- Job: cover the open slot in a walker's electronics deck behind its post, and let warm air and battery gas out of the base.
- Datum: post centre on the deck's top face. The deck falls 8° to the rear.
- The slot is 42 mm wide. It runs from the post's rear face, 25 mm back, to the deck's rear edge at 120 mm.
- Fixing points: two M3 threads in the deck, 73 mm back and 30 mm to each side.
- Room: 45 mm to each side and 23 mm high; leads cross above. Two leads dip to about 15 mm above the deck, 32 mm back and 36 mm to the left.
- No load but a careless hand. Dry, indoors.
- Quantity: two a year.

Two a year rules out a mould, and a closed box with ears would take several folds and welds in sheet. Sintered PA12 gives it in one piece.

The hood is 90 x 48 x 18 mm with 3 mm walls and roof. It overlaps the slot by 3 mm on each side. Lengthwise it covers from 28 to 118 mm behind the post, which leaves 3 mm to the post and 2 mm to the deck's edge.

Two rounded ears, 3 mm thick, reach out to the M3 threads, so the screws go in from above. A 16 mm hole in the roof, toward the front, is the vent. Gas and warm air rise through the slot into the hollow hood and out there. The roof falls to the rear with the deck, so the vent's centre lies 20 mm off the front end (x = -25 in the program). With the vent 20 mm off the rear end, the hollow's front end, 59 mm ahead of the vent's edge, would lie 59 x sin 8° = 8 mm higher and hold a pocket of gas. Here it is 9 mm ahead and only 9 x sin 8° = 1.3 mm higher.

The outer top edges are rounded to 3 mm, which leaves a full 3 mm of wall at that corner.

CAD program (FreeCAD, mm):

```python
"""Cable hood. Closes the deck's slot behind the post; its hole lets warm air and the batteries' gas out of the base.

The origin lies on the deck's top face, 73 mm behind the post's centre; x points to the rear.
"""

import FreeCAD as App
import Part
from FreeCAD import Vector

HOOD = (90, 48, 18)
HOOD_HOLES = 60
CLEAR = {3: 3.4, 4: 4.5, 5: 5.5, 6: 6.6, 8: 9}

hood = Part.makeBox(*HOOD, Vector(-HOOD[0] / 2, -HOOD[1] / 2, 0))
upright = [e for e in hood.Edges if abs(e.CenterOfMass.z - HOOD[2] / 2) < 0.01]
hood = hood.makeFillet(4, upright)
top = [e for e in hood.Edges if e.CenterOfMass.z > HOOD[2] - 0.01]
hood = hood.makeFillet(3, top)

r = 12 / 2
y = (HOOD_HOLES + 10) / 2 - r
slot = Part.Wire([
    Part.LineSegment(Vector(r, -y, 0), Vector(r, y, 0)).toShape(),
    Part.Arc(Vector(r, y, 0), Vector(0, y + r, 0), Vector(-r, y, 0)).toShape(),
    Part.LineSegment(Vector(-r, y, 0), Vector(-r, -y, 0)).toShape(),
    Part.Arc(Vector(-r, -y, 0), Vector(0, -y - r, 0), Vector(r, -y, 0)).toShape(),
])
hood = hood.fuse(Part.Face(slot).extrude(Vector(0, 0, 3)))

hood = hood.cut(Part.makeBox(HOOD[0] - 6, HOOD[1] - 6, HOOD[2] - 3,
                             Vector(3 - HOOD[0] / 2, 3 - HOOD[1] / 2, 0)))
# vent, near the roof's higher end
hood = hood.cut(Part.makeCylinder(8, HOOD[2] + 2, Vector(20 - HOOD[0] / 2, 0, -1)))
for y in (-HOOD_HOLES / 2, HOOD_HOLES / 2):
    hood = hood.cut(Part.makeCylinder(CLEAR[3] / 2, HOOD[2] + 2, Vector(0, y, -1)))

result = hood.removeSplitter()
Part.show(result)
```
